Two balancing cylinders swing on cross shafts between a turret's side walls. Each shaft end needs a bearing housing that goes on from outside, after the shaft is in.

Datum: the wall's outer face, positive outward.
- Wall: 5 mm thick, with a 58.3 mm hole and four 9 mm holes on a 54 mm square.
- Bearing: sealed spherical roller, 25 x 52 x 23 mm, from -10 to 13 mm. The housing must keep its outer ring from moving outward.
- Shaft: 25 mm journal, ending at 15 mm. Its 35 mm shoulder starts at -10.5 mm.

Radial load is up to 7.7 kN, when the load is lost and trapped air stops the rising arm at 10 bar. The shaft rocks slowly. Workshop dust. 240 a year.

The bearing straddles the wall, so the housing is a flange outside with a spigot that reaches in. That puts the load almost in the wall's plane and hardly twists the thin sheet.

The blank is a 74 mm square of 25 mm S235 plate. Turning leaves a 15 mm flange and a spigot of 58 x 10 mm. The seat is 51.99 mm, which holds the outer ring firmly. It is 23 mm deep and stops at a 2 mm lip with a 44 mm opening, which shuts the ring in and clears the shaft.

The spigot's wall is 3 mm. It is backed by the hole in the turret wall, where 7,700 / (58 x 5) = 27 MPa presses on the sheet. Mild steel is enough. Four 9 mm holes take M8 screws, and blackening protects the piece without building up on the seat.

The model, in FreeCAD:

```python
"""Anchor housing. Its outer face lies on z = 0 and z runs inward, so the wall's outer face is at z = 15."""

import FreeCAD as App
import Part
from FreeCAD import Vector

CLEAR = {4: 4.5, 5: 5.5, 6: 6.6, 8: 9, 10: 11, 12: 13.5, 16: 17.5, 20: 20.5, 22: 22.5}
ANCHOR_HOUSING_W = 74
ANCHOR_HOUSING_T = 15
ANCHOR_PITCH = 54
ANCHOR_BEARING = (25, 52, 23)
ANCHOR_SPIGOT_D, ANCHOR_SPIGOT_L = 58, 10  # centres the housing in the turret's wall
ANCHOR_SEAT = ANCHOR_BEARING[1] - 0.01
SIDES = (1, -1)


def square(w, h=None):
    return [(i * w / 2, j * (h or w) / 2) for i in SIDES for j in SIDES]


top = ANCHOR_HOUSING_T + ANCHOR_SPIGOT_L
floor, lip = top - ANCHOR_BEARING[2], ANCHOR_BEARING[1] - 8

corner = Vector(-ANCHOR_HOUSING_W / 2, -ANCHOR_HOUSING_W / 2, 0)
piece = Part.makeBox(ANCHOR_HOUSING_W, ANCHOR_HOUSING_W, ANCHOR_HOUSING_T, corner)
piece = piece.makeFillet(10, [e for e in piece.Edges if abs(e.Length - ANCHOR_HOUSING_T) < 0.01])

spigot = Part.makeCylinder(ANCHOR_SPIGOT_D / 2, ANCHOR_SPIGOT_L, Vector(0, 0, ANCHOR_HOUSING_T))
piece = piece.fuse(spigot).removeSplitter()
piece = piece.cut(Part.makeCylinder(ANCHOR_SEAT / 2, ANCHOR_BEARING[2], Vector(0, 0, floor)))
piece = piece.cut(Part.makeCylinder(lip / 2, top))
piece = piece.makeChamfer(0.5, [e for e in piece.Edges if e.CenterOfMass.z > top - 0.01])

for x, y in square(ANCHOR_PITCH):
    piece = piece.cut(Part.makeCylinder(CLEAR[8] / 2, ANCHOR_HOUSING_T, Vector(x, y, 0)))

result = piece
Part.show(result)
```
